- Spindle of an optical encoder: it carries code disc and turn-counting magnet and is driven by a sliding coupling. Up to 3000 rpm, about 100 °C.
- Datum: the code disc's rear face, z forward.
- Disc: glass, 50 mm outside, 16.04 mm bore, 1 mm thick. It is centred under a microscope, then glued. Its gap to the sensor is 0.3 mm.
- Magnet: ring 10 × 5 × 3 mm, read from behind, flush with the datum.
- Two preloaded bearings, 12 × 18 × 4 mm: the first starts at z = 2.7, the second ends at z = 12.2.
- Coupling: 3 mm thick with a slot 3.96 mm wide and 13.4 mm long. It floats ahead of the hub; the motor shaft's end is at z = 17.
- One per encoder, 20,000 a year.

Disc seat, journal and drive share one axis, so I make them in one piece, turned from bar. Stainless 303 cuts freely, doesn't rust and is practically non-magnetic, so it doesn't short-circuit the magnet sunk in its rear end.

The journal is ground to 12.001 to 12.006 mm for a light press fit. The disc seat is turned with the hub held on that journal. It is 16.00 mm, and the 0.04 mm of play lets the disc be shifted true before the glue cures.

A 20 mm flange backs the glass. Between flange and bearing stands a shoulder 13.8 mm across and 0.7 mm long, which touches only the inner ring. Grading hubs by this shoulder sets the sensor's gap.

The tongue is 4 mm thick, 0.04 mm more than the slot, with each flank within 0.01 mm to guard against lash. It runs from z = 12.5 to 16.1 and stays 0.9 mm clear of the shaft.

The model, in build123d:

```python
"""Encoder hub. Disc seat, journal and drive tongue in one piece; z = 0 is its rear end."""

from build123d import *

ENCODER_BEARING = (12, 18, 4)  # 6701, a pair back to back
BASE_LAND = 1.5
ENCODER_HUB_OD, HUB_FLANGE_T, HUB_SHOULDER, HUB_SHOULDER_LONG = 20, 1, 13.8, 0.7  # hubs are graded by the shoulder in steps of 0.02, which sets the gap
TONGUE_T, TONGUE_LONG, JOURNAL_RELIEF = 4, 3.6, (0.2, 1)
CODE_ID = 16
CODE_T = 1
COUNT_MAGNET = (10, 5, 3)
HUB_JOURNAL = CODE_T + HUB_FLANGE_T + HUB_SHOULDER_LONG  # this and the next two from the hub's rear end
HUB_TONGUE = HUB_JOURNAL + 2 * ENCODER_BEARING[2] + BASE_LAND + 0.3
ENCODER_HUB_LENGTH = HUB_TONGUE + TONGUE_LONG
ENCODER_JOURNAL = ENCODER_BEARING[0] + 0.005
DISC_SEAT = [(CODE_ID / 2 - 0.2, 0), (CODE_ID / 2, 0.2), (CODE_ID / 2, CODE_T), (ENCODER_HUB_OD / 2, CODE_T)]  # from the encoder hub's rear end
MAGNET_POCKET = [(COUNT_MAGNET[0] / 2 + 0.25, 0), (COUNT_MAGNET[0] / 2 + 0.05, 0.2), (COUNT_MAGNET[0] / 2 + 0.05, COUNT_MAGNET[2]), (4, COUNT_MAGNET[2])]


def spindle_contour(stock=0):
    """The encoder hub from its tongue to its flange, with stock on the ground journal."""
    r, flange = ENCODER_JOURNAL / 2 + stock, CODE_T + HUB_FLANGE_T
    return [(r - 0.4 - stock, ENCODER_HUB_LENGTH), (r, ENCODER_HUB_LENGTH - 0.4 - stock), (r, HUB_JOURNAL), (HUB_SHOULDER / 2, HUB_JOURNAL), (HUB_SHOULDER / 2, flange),
            (ENCODER_HUB_OD / 2, flange), (ENCODER_HUB_OD / 2, CODE_T)]


def outline(points):
    """A polygon from (x, y) or (x, y, corner radius)."""
    area = sum(a[0] * b[1] - a[1] * b[0] for a, b in zip(points, points[1:] + points[:1]))
    with BuildSketch() as flat:
        Polygon(*[p[:2] for p in (points if area > 0 else points[::-1])], align=None)
        for p in points:
            if len(p) == 3:
                fillet(flat.vertices().sort_by_distance((p[0], p[1], 0))[0], p[2])
    return flat.sketch


def half_section(points):
    return Plane.XZ * outline(points)


def inside(contour):
    """The half section between a contour and the axis."""
    return half_section([(0, contour[0][1]), *contour, (0, contour[-1][1])])


def ring(outside, bore, length, edge=0):
    """A plain ring that stands on z = 0."""
    with BuildPart() as part:
        with BuildSketch():
            Circle(outside / 2)
            Circle(bore / 2, mode=Mode.SUBTRACT)
        extrude(amount=length)
        if edge:
            chamfer(part.edges().filter_by(GeomType.CIRCLE), edge)
    return part.part


deep, wide = JOURNAL_RELIEF
with BuildPart() as hub:
    revolve(inside(spindle_contour() + DISC_SEAT[-2::-1]), Axis.Z)
    revolve(inside(MAGNET_POCKET[:-1]), Axis.Z, mode=Mode.SUBTRACT)
    with Locations((0, 0, HUB_JOURNAL)):
        add(ring(ENCODER_HUB_OD, ENCODER_BEARING[0] - 2 * deep, wide), mode=Mode.SUBTRACT)
    with BuildSketch(Plane.XY.offset(HUB_TONGUE)):
        Circle(ENCODER_HUB_OD / 2)
        Rectangle(ENCODER_HUB_OD, TONGUE_T, mode=Mode.SUBTRACT)
    extrude(amount=TONGUE_LONG, mode=Mode.SUBTRACT)

result = hub.part
```
